A cable trough runs along the rear of a placement machine and carries the fixed end of a moving cable loop. This part holds it up.

Positions are from the machine's middle (x right, y rearwards), heights from the base's steel top.

- The trough spans x = -690 to -25 and y = 482 to 562. Its underside is 346 high.
- A unit on the moving beam passes beneath the trough everywhere right of x = -401, out to y = 548. Nothing may stand there.
- The beam's end passes at y = 465, also further left.
- A cover's foot starts at y = 615.
- A feeder table takes up the room from x = -375 rightwards, between y = 490 and 640.
- Trough, cables and junction box weigh about 6 kg, with their centre near x = -330.
- The loop pushes and pulls along x as the beam moves.
- 300 a year.

Since nothing may stand under the trough right of x = -401, nor behind it right of x = -375, the trough has to overhang from its left end. I make the post 240 mm long, from x = -690 to -450, so that it has length against the overhang and against the loop's pull along x.

It is one 3 mm S235 sheet, laser-cut, bent twice into a Z and powder-coated. The arm lies under the trough from y = 492, 27 mm behind the beam's end. The web drops just behind the trough, at y = 568, and the foot runs rearwards to 606, short of the cover.

Two M5 screws hold the trough and two M6 the foot, each pair 180 mm apart along x. Because of the overhang, the right-hand M5 place carries 59 N x 330 / 180 = 108 N, 47 mm in front of the web. That is 5.1 N m; if 100 mm of the sheet's length takes it, about 34 MPa.

CAD program (build123d, mm):

```python
"""Trough post. Heights here are from the floor; the base's steel top is at z = 716."""

from math import acos, sin, tan
from build123d import *

CLEAR = {3: 3.4, 4: 4.5, 5: 5.5, 6: 6.6, 8: 9, 10: 11, 12: 13.5}  # ISO 273


def grid(us, vs):
    return [(u, v) for u in us for v in vs]


def middle(span):
    return (span[0] + span[1]) / 2


SHEET, BEND = 2, 2
GROUND = 0.4  # what grinding takes off a seat of the welded base and bridge
BASE_Z = (696 + GROUND, 716)
BASE_TOP = BASE_Z[1]
TROUGH_Y = (482, 562)
TROUGH_Z = 1062
TROUGH_SCREWS, TROUGH_POST_SCREWS = grid((-660, -480), [middle(TROUGH_Y)]), grid((-660, -480), [590])
CUT = Mode.SUBTRACT
LOOK = {"+Z": Rot(0, 0, 0), "-Z": Rot(180, 0, 0), "+X": Rot(0, 90, 0), "-X": Rot(0, -90, 0), "+Y": Rot(-90, 0, 0), "-Y": Rot(90, 0, 0)}


def point(axis, at, uv):
    return {"X": (at, uv[0], uv[1]), "Y": (uv[0], at, uv[1]), "Z": (uv[0], uv[1], at)}[axis]


def spots(way, at, points, frames=(Location(),)):
    """Places on the face at `at` that looks along `way`, once in each frame."""
    return [f * Pos(*point(way[1], at, p)) * LOOK[way] for f in frames for p in points]


def outline(corners):
    """A sketch through corners (u, v), or (u, v, radius) where one is rounded."""
    ends = []
    for before, corner, after in zip(corners[-1:] + corners[:-1], corners, corners[1:] + corners[:1]):
        at = Vector(*corner[:2])
        if len(corner) == 2:
            ends.append([at])
            continue
        back, on = (Vector(*before[:2]) - at).normalized(), (Vector(*after[:2]) - at).normalized()
        half, r = acos(back.dot(on)) / 2, corner[2]
        ends.append([at + back * (r / tan(half)), at + (back + on).normalized() * (r / sin(half) - r), at + on * (r / tan(half))])
    return chain(ends)


def chain(ends):
    """A sketch of points and three-point arcs, joined by lines."""
    edges = []
    for this, following in zip(ends, ends[1:] + ends[:1]):
        if len(this) == 3:
            edges.append(Edge.make_three_point_arc(*this))
        if (Vector(this[-1]) - Vector(following[0])).length > 1e-6:
            edges.append(Edge.make_line(this[-1], following[0]))
    return Sketch([Face(Wire(edges))])


def prism(axis, span, *sections, mode=Mode.ADD):
    """Extrudes outlines or sketches along an axis, over a span."""
    base = {"X": Plane.YZ.offset(span[0]), "Y": Plane.XZ.offset(-span[0]), "Z": Plane.XY.offset(span[0])}[axis]
    faces = [base * f for s in sections for f in (outline(s) if isinstance(s, list) else s).faces()]
    extrude(faces, amount=span[1] - span[0], dir=point(axis, 1, (0, 0)), mode=mode)


def rounds(axis, span, points, d, mode=Mode.ADD):
    with Locations(*spots("+" + axis, middle(span), points)):
        Cylinder(d / 2, abs(span[1] - span[0]), mode=mode)


def bore(axis, span, points, d):
    rounds(axis, span, points, d, CUT)


def fold(axis, span, path, t=SHEET, r=BEND):
    """Bent sheet: one face follows the path, and the metal lies to its left. A corner may give its own inner radius."""
    ways = [(Vector(*b[:2]) - Vector(*a[:2])).normalized() for a, b in zip(path, path[1:])]
    face, back = [], []
    for k, corner in enumerate(path):
        before, after = ways[max(k - 1, 0)], ways[min(k, len(ways) - 1)]
        shift = Vector(-before.Y - after.Y, before.X + after.X) * (t / (1 + before.dot(after)))
        inner, left = corner[2] if len(corner) > 2 else r, before.cross(after).Z > 0
        bent = 0 < k < len(ways)
        face.append((*corner[:2], *[inner + t * left] * bent))
        back.append((corner[0] + shift.X, corner[1] + shift.Y, *[inner + t * (not left)] * bent))
    prism(axis, span, face + back[::-1])


web = TROUGH_Y[1] + 6
with BuildPart() as post:
    fold("X", (-690, -450), [(TROUGH_Y[0] + 10, TROUGH_Z - 3), (web, TROUGH_Z - 3), (web, BASE_TOP), (web + 38, BASE_TOP)], 3, 3)
    bore("Z", (TROUGH_Z - 3, TROUGH_Z), TROUGH_SCREWS, CLEAR[5])
    bore("Z", (BASE_TOP, BASE_TOP + 3), TROUGH_POST_SCREWS, CLEAR[6])

result = post.part
```
